An android head's stand has a flared, oval pedestal with a service opening in its back. This part closes it and carries the connections. Datum: centre of the pedestal's foot, y to the back, z up.

- Opening: 64 x 64 mm, corners 5 mm, z 18 to 82.
- The pedestal's surface should run on across it. At z 21, 38 and 63 its back lies at y 62, 59 and 58; its half width is 56, 51 and 49.
- Four lugs behind it: faces at y 41, pilot holes for 2.9 mm screws at x ±27, z 27 and 65.
- It holds a supply socket (body 16 x 8 mm), a USB socket (12 x 7) and a stop switch (13 x 13), all put in from outside. Each has a flange 30 mm wide with two 2 mm screws 23 mm apart. The switch is struck by hand.
- Five thin wires enter through a 6 mm grommet and need strain relief.
- Cooling air for 16 W enters here. It leaves by ten slots in the pedestal, 3 x 18 mm, z 94 to 112.
- Yearly need: 100.

Flat flanges don't seat on a curved wall, so I let a flat panel, 38 x 55 mm, stand a few millimetres out of the flare. It is 4 mm thick, which gives the 2 mm screws their thread and backs the switch against a blow. The rest is a 2 mm wall that follows the pedestal, with a 0.3 mm gap all round.

PA12, sintered upright and painted, forms panel, curve, bosses and fan seats in one piece without tooling.

The lugs lie well inside the surface, so four hollow bosses reach in to them, and each screw clamps a 3 mm floor at the bottom. Between the upper and lower bosses there is room for four air slots, 3 x 26 mm, two on each side of the panel. Their draught falls well short of the 16 W: with the air inside 30 K warmer than the room, the 57 mm up to the outlets draw only about 0.05 litres a second through these 300 mm². That carries off 2 W, and the pedestal's walls shed some 4 W more. So two fans, 20 x 20 x 8 mm, draw the air in, one behind each pair of slots. They add about 1 W of their own, which leaves 13 W to the air: 13 / (1.2 x 30) = 0.36 litres a second, or 0.18 from each fan. I reckon with about 7 Pa for slots, seats and outlets, and the fans must be chosen by their curves to give that flow against it. Each stands on a closed, slanted seat, whose hollow leads both slots to an 18 mm opening; a bead of silicone holds the fan and seals it. If the fans stop, the pedestal copes with little more than the walls' 4 W for long. I ask the power board's designer for 5 V 0.2 A for the fans, and the harness's designer to lead the wires behind these slots up to 8 mm further in, clear of the fans. Inside, below the grommet's hole, a small tongue takes a cable tie, so a tug on the wires ends there.

The model, in FreeCAD:

```python
"""Hatch. A part of the pedestal's back, with the connector panel, the inlets for cooling air and the seats of two fans.

Here z is counted from the table, 32 mm below the pedestal's foot."""

import math
import FreeCAD as App
import Part
from FreeCAD import Vector

BASE_T = 29
FOOT_H = 3
BASE_TOP = FOOT_H + BASE_T
RIM_T = 2.5
PEDESTAL_WALL = 2
PEDESTAL_ROWS = [  # z, half width, y of the front, of the widest line and of the back, fullness of the front
    (BASE_TOP + RIM_T, 82, -82, 0, 82, 2), (37, 73, -73, 0, 75, 2), (43, 64, -64, 1, 68, 2), (53, 56, -55, 3, 62, 2),
    (70, 51, -45, 6, 59, 2.1), (95, 49, -36, 9, 58, 2.1), (125, 47, -33, 10, 57, 2.1), (150, 44, -33, 10, 54, 2)]
PANEL_Y, PANEL_W, PANEL_Z, PANEL_T = 64, 38, (54, 109), 4  # connector panel in the pedestal's back
USB_Z, SUPPLY_Z, STOP_Z, PANEL_SCREW_X, GROMMET = 61, 74, 90, 11.5, (-13, 103)
HATCH_W, HATCH_Z, HATCH_GAP, HATCH_SCREWS, HATCH_SEAT, HATCH_BOSS = 64, (50, 114), 0.3, [(27, 59), (27, 97)], 41, 3  # the panel is part of a hatch to the plugs and fuses; screws: x, z
VENT_W = 3
INLETS = (23.5, 28.5)
INLET_Z = (65, 91)
INLET_Y = (48, 44.8)  # where the slots at each of INLETS begin, in the hollow of the fan's seat
FAN_AT, FAN_BORE, FAN_LEAN = (19.9, 46.75, 78), 18, 30  # a 20 mm fan behind each pair of inlets: middle of its seat's face, opening, degrees that it is turned outward
FAN_SEAT, FAN_SEAT_Z = [(10.4, 52.2), (29, 41.5), (33, 41.5), (33, 62), (10.4, 62)], (63, 93.6)  # x, y of the seat at +x; it ends in the hatch's wall, edge and panel
FAN_DUCT, FAN_DUCT_Z = [(12.6, 52.7), (29.4, 43), (30.2, 43), (30.2, 63), (12.6, 63)], (64.5, 91.5)  # the hollow in it, from the inlets to the fan
PIN_PILOT = 1.6
X = Vector(1, 0, 0)
Y = Vector(0, 1, 0)


def block(xs, ys, zs):
    return Part.makeBox(xs[1] - xs[0], ys[1] - ys[0], zs[1] - zs[0], Vector(xs[0], ys[0], zs[0]))


def peg(at, along, d, length):
    return Part.makeCylinder(d / 2, length, Vector(*at), along)


def bore(at, along, d, depth, lead=0.3):
    """A hole from a face, with a lead-in."""
    return peg(at, along, d, depth).fuse(Part.makeCone(d / 2 + lead, d / 2, lead, Vector(*at), along))


def prism(plan, zs):
    """An upright prism on a plan of x, y."""
    points = [Vector(x, y, zs[0]) for x, y in plan]
    return Part.Face(Part.makePolygon(points + points[:1])).extrude(Vector(0, 0, zs[1] - zs[0]))


def rounded(width, zs, r, y):
    """An upright rectangle with round corners, in the plane at y."""
    side, low, high = width / 2 - r, zs[0] + r, zs[1] - r
    arcs = []
    for start, u, v in ((0, side, high), (90, -side, high), (180, -side, low), (270, side, low)):
        turns = [math.radians(start + a) for a in (0, 45, 90)]
        arcs.append([Vector(u + r * math.cos(a), y, v + r * math.sin(a)) for a in turns])
    edges = []
    for arc, following in zip(arcs, arcs[1:] + arcs[:1]):
        edges += [Part.Arc(*arc).toShape(), Part.LineSegment(arc[2], following[0]).toShape()]
    return Part.Wire(edges)


def slot(x, low, high, r, y):
    """An upright slot in the plane at y; low, high: z of the middles of its round ends."""
    a, b = Vector(x + r, y, high), Vector(x - r, y, high)
    c, d = Vector(x - r, y, low), Vector(x + r, y, low)
    return Part.Face(Part.Wire([
        Part.Arc(a, Vector(x, y, high + r), b).toShape(), Part.LineSegment(b, c).toShape(),
        Part.Arc(c, Vector(x, y, low - r), d).toShape(), Part.LineSegment(d, a).toShape()]))


def curve(rows):
    """Natural cubic spline through rows; gives the other columns for a value of the first."""
    xs, bends, ups = [r[0] for r in rows], [[0] * (len(rows[0]) - 1)], [0]
    for a, b, c in zip(rows, rows[1:], rows[2:]):
        p, q = b[0] - a[0], c[0] - b[0]
        pivot = 2 * (p + q) - p * ups[-1]
        bends.append([(6 * ((w - v) / q - (v - u) / p) - p * m) / pivot for u, v, w, m in zip(a[1:], b[1:], c[1:], bends[-1])])
        ups.append(q / pivot)
    bends.append(bends[0])
    for k in range(len(rows) - 2, 0, -1):
        bends[k] = [m - ups[k] * n for m, n in zip(bends[k], bends[k + 1])]

    def at(x):
        k = min(max(sum(v <= x for v in xs) - 1, 0), len(xs) - 2)
        step = xs[k + 1] - xs[k]
        t = min(max((x - xs[k]) / step, 0), 1)
        return [(1 - t) * u + t * v + step ** 2 / 6 * (((1 - t) ** 3 - 1 + t) * m + (t ** 3 - t) * n) for u, v, m, n in zip(rows[k][1:], rows[k + 1][1:], bends[k], bends[k + 1])]
    return at


def both_sides(rows):
    return [(-r[0], *r[1:]) for r in rows[::-1] if r[0]] + list(rows)


def oval(row, angle, back):
    """The point of a level section that lies angle degrees from the front; back: the fullness of its rear half."""
    half, front, mid, rear, full = row
    s, c = math.sin(math.radians(angle)), math.cos(math.radians(angle))
    n, depth = (full, mid - front) if c > 0 else (back, rear - mid)
    r = (abs(s) ** n + abs(c) ** n) ** (-1 / n)
    return half * r * s, mid - depth * r * c


def lofted(rings, angles):
    wires = []
    for ring in rings:
        spline = Part.BSplineCurve()
        spline.interpolate(Points=ring[:-1], PeriodicFlag=True, Parameters=[float(a) for a in angles])
        wires.append(Part.Wire([spline.toShape()]))
    return Part.makeLoft(wires, True, False, False, 8)


def pedestal_form(wall=0):
    """The pedestal's flare, or with a wall the room in it."""
    row, angles, rings = curve([(k, *r) for k, r in enumerate(PEDESTAL_ROWS)]), range(0, 361, 15), []  # the surface's seam lies in front, clear of the hatch
    for k in range(4 if wall else 0, 3 * len(PEDESTAL_ROWS) - 2):
        z, half, front, mid, back, full = row(k / 3)
        rise, widen = (b - a for a, b in zip(row(k / 3 - 0.05)[:2], row(k / 3 + 0.05)[:2]))
        inward, down = (wall * v / math.hypot(rise, widen) for v in (rise, -widen))
        rings.append([Vector(*oval((half - inward, front + inward, mid, back - inward, full), a, 2), z - down + (wall if z >= PEDESTAL_ROWS[-1][0] else 0)) for a in angles])
    return lofted(rings, angles)


EAR_TIE_AT = Vector(GROMMET[0], PANEL_Y - PANEL_T - 4, GROMMET[1] - 2.6)


def hatch_outline(gap=0):
    return Part.Face(rounded(HATCH_W - 2 * gap, (HATCH_Z[0] + gap, HATCH_Z[1] - gap), 5 - gap, 25))


tie_x, tie_z = EAR_TIE_AT.x, EAR_TIE_AT.z
bosses = [peg((x, HATCH_SEAT, z), Y, 8.6, 20) for x, z in both_sides(HATCH_SCREWS)]

# the one at +x
fan_seat = prism(FAN_SEAT, FAN_SEAT_Z).cut(prism(FAN_DUCT, FAN_DUCT_Z))
outward = App.Rotation(Vector(0, 0, 1), -FAN_LEAN).multVec(Y)
fan_seat = fan_seat.cut(peg(Vector(*FAN_AT) - outward, outward, FAN_BORE, 3))

# what is hollowed out behind wall and panel; bosses and fan seat are left standing
room = pedestal_form(PEDESTAL_WALL)
room = room.fuse(block((2 - PANEL_W / 2, PANEL_W / 2 - 2), (40, PANEL_Y - PANEL_T), (PANEL_Z[0] + 2, PANEL_Z[1] - 1)))
for boss in bosses:
    room = room.cut(boss)
room = room.cut(fan_seat)

flare = 18 * math.tan(math.radians(6))
panel = Part.makeLoft([
    rounded(PANEL_W, PANEL_Z, 5, PANEL_Y),
    rounded(PANEL_W + 2 * flare, (PANEL_Z[0] - flare, PANEL_Z[1] + flare), 5 + flare, PANEL_Y - 18)], True, True)
part = pedestal_form().fuse(panel)
part = part.common(hatch_outline(HATCH_GAP).extrude(Y * 50))
part = part.cut(room)
part = part.common(block((0, HATCH_W), (0, 2 * PANEL_Y), HATCH_Z))  # the half with the fan seat, which is then mirrored
part = part.fuse(part.mirror(Vector(0, 0, 0), X)).removeSplitter()

for z, (w, h) in ((SUPPLY_Z, (16.4, 8.4)), (USB_Z, (12.4, 7.4)), (STOP_Z, (13.4, 13.4))):
    part = part.cut(block((-w / 2, w / 2), (PANEL_Y - PANEL_T - 0.5, PANEL_Y + PANEL_T + 0.5), (z - h / 2, z + h / 2)))
    for s in (1, -1):
        part = part.cut(bore((s * PANEL_SCREW_X, PANEL_Y, z), -Y, PIN_PILOT, PANEL_T + 1))
part = part.cut(bore((GROMMET[0], PANEL_Y, GROMMET[1]), -Y, 6, PANEL_T + 1))

part = part.fuse(block((tie_x - 3, tie_x + 3), (PANEL_Y - PANEL_T - 1.6, PANEL_Y - PANEL_T), (tie_z - 7, tie_z - 1.2)))  # root of the tongue to which the five thin wires are tied
part = part.fuse(slot(tie_x, tie_z - 2.7, tie_z - 0.6, 1.5, PANEL_Y - PANEL_T - 1.5).extrude(Y * -5)).removeSplitter()

for x, z in both_sides(HATCH_SCREWS):
    part = part.cut(peg((x, HATCH_SEAT + HATCH_BOSS, z), Y, 6.2, 20))
    part = part.cut(bore((x, HATCH_SEAT, z), Y, 3.2, HATCH_BOSS))
for x, y in zip(INLETS, INLET_Y):
    for s in (1, -1):
        part = part.cut(slot(s * x, INLET_Z[0] + VENT_W / 2, INLET_Z[1] - VENT_W / 2, VENT_W / 2, y).extrude(Y * 18))

result = part.removeSplitter()
Part.show(result)
```
